Job: carry the water supply in the front bay of a fire-fighting cart. One is needed.

Datum: the cart's centreline (x) and front face (y). The shelf lies on two members 30 mm wide, with middles at y = 15 and 390 mm, which take M5 screws anywhere along their length. Two tanks, 250 mm wide, 180 mm deep and 5.2 kg each when full, stand with their middles at (−170, 150) and (150, 150). Each is tied down by two 25 mm straps, 75 mm either side of its middle, which pass under the shelf. Two pumps stand at (−40, 345) and (70, 345); each has two M4 threads in its foot, 23 mm before and behind its middle.

Spilt water must not stay on the shelf. Allow for double weight over bumps. Free room: x from −360 to 360, y from 0 to 420.

This is a flat board with many openings, so I laser-cut it from 4 mm plywood and paint it against the water. It measures 620 × 401 mm and rests on both members. Six 5.5 mm holes take the screws, three on each member.

Under each tank I cut a 106 × 170 mm drain. The tank still rests on the board at its sides, and the cut leaves room for the strap slots of 27 × 6 mm just beyond the tank's front and rear. Two more openings of 170 × 100 mm drain the area beside the pumps. All drains have 20 mm corners, so that no crack starts there.

The most stressed section runs through both tank drains and is 408 mm wide. With 204 N over bumps it sees 17.6 N m, or 16 MPa. Plywood bears that along its face grain, but three-ply this thin can break at some 10 MPa across it. The face grain must therefore run from front to rear, from one member to the other. It is not stiff: I expect some 5 mm of sag with full tanks, which does no harm here.

The part in build123d (millimetres):

```python
"""Tank shelf."""

from dataclasses import dataclass
from functools import cache
from build123d import *

Z = Vector(0, 0, 1)
CLEARANCE = {2.5: 2.9, 3: 3.4, 4: 4.5, 5: 5.5, 6: 6.6, 8: 9.0}


@dataclass(frozen=True)
class Profile:
    """A light slotted aluminium section and the hammer nut of its slot."""

    side: float
    slot: float
    lip: float
    web: float
    core: float
    hole: float
    screw: float
    nut_long: float
    nut_thick: float


HEAVY = Profile(side=30, slot=8.2, lip=1.6, web=1.3, core=10.6, hole=6.8, screw=5, nut_long=15, nut_thick=4)
BAR = HEAVY.side
FRONT_Y = BAR / 2
SHELF_BRACE_Y = 390  # under the rear edge of the tanks' shelf
FLOOR_T = 4
SHELF_X, SHELF_Y = 310, (4, SHELF_BRACE_Y + BAR / 2)
SHELF_SCREWS = [(x, y) for x in (-295, -10, 295) for y in (FRONT_Y, SHELF_BRACE_Y)]
TANK = (250, 180, 125)
TANK_AT = [(-170, 150), (150, 150)]
STRAP_W = 25
STRAP_SHARE = 0.3
PUMP = (32, 72)
PUMP_AT = [(-40, 345), (70, 345)]


def facing(at, z, x=None):
    """A place whose z points the given way."""
    return (Plane(at, z_dir=z) if x is None else Plane(at, x_dir=x, z_dir=z)).location


def drill(holes):
    """Takes the holes out of the piece that is being built."""
    cutters = []
    for h in holes:
        r, above = max(h.d, h.sink) / 2, h.d / 4
        side = [(0, -above), (r, -above)] + ([(r, 0), (h.d / 2, r - h.d / 2)] if h.sink else [])
        if h.thread and h.thread < h.depth:
            side += [(h.d / 2, h.thread), (h.core / 2, h.thread), (h.core / 2, h.depth)]
        else:
            side += [(h.d / 2, h.depth)]
        side += [(0, h.depth + 0.3 * h.core * h.blind)]
        cutters.append(facing(h.at, h.along) * Solid.revolve(Face(Wire.make_polygon([(r, 0, z) for r, z in side])), 360, Axis.Z))
    add(cutters, mode=Mode.SUBTRACT)


def plate(sketch, thick, holes=()):
    """A flat piece with its holes."""
    with BuildPart() as piece:
        extrude(sketch, thick, dir=Z)
        if holes:
            drill(holes)
    return piece.part


def strap_places(place, size):
    return [place * Pos(s * STRAP_SHARE * size[0], 0) for s in (-1, 1)]


def strap_slots(place, size):
    return [strap * Pos(0, s * (size[1] / 2 + 3)) for strap in strap_places(place, size) for s in (-1, 1)]


PUMP_SCREWS = [(0, -PUMP[0] / 2 - 7), (0, PUMP[0] / 2 + 7)]
TANK_PLACES = [Pos(*at) for at in TANK_AT]


def cut_circles(points, d):
    with Locations(*points):
        Circle(d / 2, mode=Mode.SUBTRACT)


def cut_slots(points, wide, high):
    with Locations(*points):
        Rectangle(wide, high, mode=Mode.SUBTRACT)


@cache
def make_shelf():
    with BuildSketch() as sketch:
        with Locations((0, sum(SHELF_Y) / 2)):
            RectangleRounded(2 * SHELF_X, SHELF_Y[1] - SHELF_Y[0], 5)
        with Locations(*TANK_PLACES):
            RectangleRounded(106, 170, 20, mode=Mode.SUBTRACT)  # drains
        with Locations(*[(s * 195, PUMP_AT[0][1] - 25) for s in (-1, 1)]):
            RectangleRounded(170, 100, 20, mode=Mode.SUBTRACT)
        cut_slots([slot for place in TANK_PLACES for slot in strap_slots(place, TANK)], STRAP_W + 2, 6)
        cut_circles(SHELF_SCREWS, CLEARANCE[5])
        cut_circles([(x + u, y + v) for x, y in PUMP_AT for u, v in PUMP_SCREWS], CLEARANCE[4])
    return plate(sketch.sketch, FLOOR_T)


result = make_shelf()
```
